Where the output shaft leaves a drive's ABS cover, the opening is much wider than the shaft. Close it.

Measure from the cover's flat top, upwards. The cover is 2.5 mm thick and has a 28 mm hole; its top is flat out to 80 mm diameter. The shaft is 18 mm and turns slowly in the middle of the hole. It must not touch your part, since the cover is not located exactly.

One of the two drives in each machine stands with its shaft upwards and gets dripped on. There a rubber V-ring sits on the shaft below a turning bracket, whose underside is 7.0 mm above the cover. The V-ring needs 4.5 mm, give or take 0.6, between that bracket and a smooth, flat face for its lip, which runs at about 24 mm diameter. The part is visible and gets wiped. Both drives use the same one: 800 a year.

The V-ring sets the height: 7.0 less 4.5 leaves 2.5 mm above the cover. So this is a flanged ring, 2.5 mm thick, with a spigot that reaches 2.5 mm down into the hole, flush with the cover's inside.

I turn it from ABS. It is a plain round piece, so 800 a year need no mould, and turning leaves the flat face that the seal's lip runs on. As the cover is ABS too, the two can be glued together.

The spigot is 27.8 mm, an easy fit in the 28 mm hole, with a small chamfer to start it. The bore is 19 mm, which leaves 0.5 mm round the shaft for a cover that sits slightly off. The flange is 42 mm across and covers the edge of the hole by 7 mm. Its face stays flat from the bore out to 40 mm, well past the lip at 24. A 1 mm chamfer breaks the outer edge for wiping.

CAD program (build123d, mm):

```python
"""Dust ring."""

import math
from build123d import *

WALL = 2.5
SEAL_D = 18
RING_D, RING_T, RING_SEAT, RING_BORE = 42, 2.5, 28, SEAL_D + 1


def sin(a):
    return math.sin(math.radians(a))


def tan(a):
    return math.tan(math.radians(a))


def rounded_edges(corners, closed):
    """Lines through corners (x, y) or (x, y, radius)."""
    spots, runs = [Vector(*c[:2]) for c in corners], []
    for k, (corner, p) in enumerate(zip(corners, spots)):
        if len(corner) < 3 or corner[2] <= 0:
            runs.append((p, None, p))
            continue
        a, b = (spots[k - 1] - p).normalized(), (spots[(k + 1) % len(spots)] - p).normalized()
        half = a.get_angle(b) / 2
        reach, inward = corner[2] / tan(half), corner[2] / sin(half) - corner[2]
        runs.append((p + a * reach, p + (a + b).normalized() * inward, p + b * reach))
    edges = []
    for k, run in enumerate(runs):
        if run[1] is not None:
            edges.append(Edge.make_three_point_arc(*run))
        ahead = runs[(k + 1) % len(runs)][0]
        if (closed or k + 1 < len(runs)) and (ahead - run[2]).length > 1e-6:
            edges.append(Edge.make_line(run[2], ahead))
    return edges


def facing_up(edges, plane):
    face = Face(Wire(edges))
    return plane * (face if face.normal_at().Z > 0 else -face)


def outline(corners, plane=Plane.XY):
    return facing_up(rounded_edges(corners, True), plane)


def half_section(*corners):
    """(radius, z) corners of a piece that is round about Z."""
    return outline(corners, Plane.XZ)


r, seat, bore = RING_D / 2, RING_SEAT / 2 - 0.1, RING_BORE / 2
with BuildPart() as ring:
    revolve(half_section((bore, -WALL), (seat - 0.4, -WALL), (seat, 0.4 - WALL), (seat, 0), (r, 0), (r, RING_T - 1), (r - 1, RING_T), (bore, RING_T)), Axis.Z)

result = ring.part
```
